A servo inside a rotorcraft's arm sets blade pitch through a crank about 200 mm further out. This part carries the turning between them. Distances run along the arm from the rotor axis, inward negative.

- Servo end: a coupling with a 4 mm bore. This part may fill it from −236.3 to −228.3. An M3 set screw at −232.3 bears 1.5 mm off the axis.
- Crank end: a 4 mm socket from −27.5 to −19.5, with a 2 mm cross hole at −25, parallel to the set screw.
- Torque: 0.27 N m in flight, 1.1 N m if the servo stalls.
- The crank's radius is 3.8 mm; it moves a blade horn of 16 mm radius. Wind-up should cost less than 1° of blade pitch in flight.
- Motor wires lie alongside, from 3.5 mm off the axis.
- −90 °C, no lubrication. 12 a year.

Both sockets are 4 mm, so the question is whether a plain 4 mm bar is stiff enough between them. In titanium, 0.27 N m over the free 201 mm twists it 270 × 201 / (44,000 × 25.1) = 0.049 rad. That moves the crank pin 0.19 mm, or 0.7° at the blade, within the limit. Steel would twist about half as much but weigh some 9 g more in each arm.

So it is ground titanium bar, grade 2, sawn to 215.8 mm, with no turning. A 9 mm flat, 1.5 mm off the axis, gives the set screw a positive drive. The other end is cross-reamed for the 2 mm pin and stops 1 mm short of the socket's floor.

The cross hole is the weak section. A stalled servo puts about 150 MPa of shear there, close to yield for this grade, so the servo's current limit has to guard it.

The part in build123d (millimetres):

```python
"""Torque rod."""

from dataclasses import dataclass
from build123d import *

SHOE_FLAT = 5.8
CRANK_T = 3
CRANK_X = -SHOE_FLAT - 0.2
CRANK_BEARING, CRANK_SPACER = (6, 13, 5), 4  # 686
CRANK_SHOULDER = CRANK_X - CRANK_T - 0.5
CRANK_END = CRANK_SHOULDER - 2 * CRANK_BEARING[2] - CRANK_SPACER - 4
SERVO_X = -250
SLED_PLATE = 3
PITCH_SENSOR = (11, 12, 2.2)
ROD_D = 4
COUPLING_X = SERVO_X + SLED_PLATE + PITCH_SENSOR[2] + 0.5
COUPLING_L = 16
SHAFT_FLAT = 1.5
ROD_PIN_D, ROD_PIN_X = 2, CRANK_END + 2.5
DOWN = (0, 0, -1)
ON_BASE = (Align.CENTER, Align.CENTER, Align.MIN)
COARSE = {2: 0.4, 2.5: 0.45, 3: 0.5, 4: 0.7, 5: 0.8, 6: 1}


def half_section(*corners, plane=Plane.XZ):
    """A round piece's half section, from corners (diameter, height) or (diameter, height, chamfer)."""
    spots, points = [Vector(c[0] / 2, c[1]) for c in corners], []
    for k, (corner, spot) in enumerate(zip(corners, spots)):
        neighbours = (spots[k - 1], spots[(k + 1) % len(spots)])
        points += [spot + (n - spot).normalized() * corner[2] for n in neighbours] if len(corner) > 2 else [spot]
    with BuildSketch(plane) as sketch:
        with BuildLine():
            Polyline(*points, close=True)
        make_face()
    return sketch.sketch


@dataclass
class Bore:
    """A drilled hole. tap: length of thread, d being its size; sink: diameter of a 90 degree countersink."""
    at: tuple
    along: tuple
    d: float
    depth: float
    tap: float = 0
    pitch: float = 0
    ream: bool = False
    sink: float = 0

    @property
    def drill(self):
        return round(self.d - (self.pitch or COARSE[self.d]) if self.tap else round(self.d * 20 - 2) / 20 if self.ream else self.d, 2)


def drill(holes):
    """Cuts holes, with their drills' points, into the part that is being built."""
    for hole in holes:
        mouth = [(hole.sink, 0), (hole.d, (hole.sink - hole.d) / 2)] if hole.sink else [(hole.d, 0)]
        thread = [(hole.d, hole.tap), (hole.drill, hole.tap)] if 0 < hole.tap < hole.depth else []
        end = hole.drill if thread else hole.d
        frame = Plane(origin=hole.at, z_dir=hole.along)
        section = half_section((0, 0), *mouth, *thread, (end, hole.depth), (0, hole.depth + 0.3 * end), plane=Plane(frame.origin, frame.x_dir, -frame.y_dir))
        revolve(section, Axis(hole.at, hole.along), mode=Mode.SUBTRACT)


CRANK_SOCKET = 8
ROD_X0, ROD_X1, ROD_FLAT_L = COUPLING_X + COUPLING_L / 2, CRANK_END + CRANK_SOCKET - 1, 9
ROD_HOLES = [Bore((ROD_PIN_X, 0, ROD_D / 2), DOWN, ROD_PIN_D, ROD_D + 1, ream=True)]

with BuildPart() as part:
    with BuildSketch(Plane.YZ.offset(ROD_X0)):
        Circle(ROD_D / 2)
    extrude(amount=ROD_X1 - ROD_X0)
    with Locations((ROD_X0, 0, SHAFT_FLAT)):
        Box(2 * ROD_FLAT_L, ROD_D, ROD_D, align=ON_BASE, mode=Mode.SUBTRACT)
    drill(ROD_HOLES)

result = part.part
```
